- Four push keys for a bath's control panel, which must also keep splashes off the circuit board behind.
- Datum: middle of the display, on the panel's inner face; the panel is 3 mm thick.
- Panel holes: round, 15 mm at (-62, 0) and 12 mm at (55.5, -25.5); two arched, 10 x 11 mm, spanning y = 1 to 12 and -12.5 to -1.5 at x = 55.5, round ends outward.
- Switch tips stand 1.6 mm behind the inner face, one behind each key.
- Four screw bosses, 8.7 mm across at the root: x = ±69, y = 14 and -42.
- The display, 50.3 x 19 mm, comes to 0.9 mm behind the inner face. Lamps shine through at (-45, ±6).
- Finger presses; wiping with water or glycol.
- 3,000 mats a year.

Keys that move and a seal that doesn't can be one piece of rubber. The mat is compression moulded in EPDM, which stands water and glycol, and is glued to the panel's inner face.

It is 150 x 68 mm and 1.3 mm thick, which leaves 0.3 mm to the switches, so no key rests on its switch. The keys rise 3.9 mm from the inner face and stand 0.9 mm proud of the panel, with 0.5 mm clearance in their holes and rounded tops.

Round each key the front of the mat is cut back 0.45 mm over a width of 3 mm. The web left there is 0.85 mm thick and free of the glued face, so it can bend and spring the key back. The two arched keys share the web between them.

Openings let through the display and the lamps. The 9 mm boss holes clear the bosses' root radii.

The part in OpenSCAD (millimetres):

```openscad
// Keymat.

$fn = 96;

WALL = 3.0;
BOSS_R = WALL / 4;
BOSS_D = 7.5;
WINDOW = [64, 21];
POWER_KEY = [-62, 0];
UP_KEY = [55.5, 6.5];
DOWN_KEY = [55.5, -7];
SCROLL_KEY = [55.5, -25.5];
KEYS = [POWER_KEY, SCROLL_KEY, UP_KEY, DOWN_KEY];
LAMPS = [[-45, 6], [-45, -6]];
MAT_T = 1.3;
KEY_PROUD = 0.9;
KEY_FILLET = 0.5;
KEY_WEB = [3, 0.85];
CONTROL_BOARD = [148, 66];
CONTROL_HOLES = [138, 56];
CONTROL_V = -14;
eps = 0.01;

module key_outline(place, grow = 0) {
    translate(place)
        if (place == POWER_KEY)
            circle(14 / 2 + grow);
        else if (place == SCROLL_KEY)
            circle(11 / 2 + grow);
        else
            rotate(place == DOWN_KEY ? 180 : 0)
                translate([0, 0.5]) {
                    circle(4.5 + grow);
                    translate([-4.5 - grow, -5.5 - grow])
                        square([9 + 2 * grow, 5.5 + grow]);
                }
}

module mat_outline() {
    difference() {
        translate([0, CONTROL_V])
            difference() {
                offset(r = 5)
                    square([CONTROL_BOARD[0] + 2 - 10, CONTROL_BOARD[1] + 2 - 10], center = true);
                for (x = [-1, 1], y = [-1, 1])
                    translate([x * CONTROL_HOLES[0] / 2, y * CONTROL_HOLES[1] / 2])
                        circle(BOSS_D / 2 + BOSS_R);
            }
        square(WINDOW, center = true);
        for (p = LAMPS)
            translate(p)
                circle(2.5);
    }
}

// a key with its top edge rounded
module key(place) {
    height = MAT_T + WALL + KEY_PROUD;
    translate([0, 0, -MAT_T])
        hull()
            for (a = [0 : 7.5 : 90])
                linear_extrude(height - KEY_FILLET * (1 - sin(a)))
                    key_outline(place, -KEY_FILLET * (1 - cos(a)));
}

union() {
    difference() {
        translate([0, 0, -MAT_T])
            linear_extrude(MAT_T)
                mat_outline();
        // the mat is bonded to the bezel and keeps liquid out; each key gives on a thin web
        translate([0, 0, KEY_WEB[1] - MAT_T])
            linear_extrude(MAT_T - KEY_WEB[1] + eps)
                for (place = KEYS)
                    key_outline(place, KEY_WEB[0]);
    }
    for (place = KEYS)
        key(place);
}
```
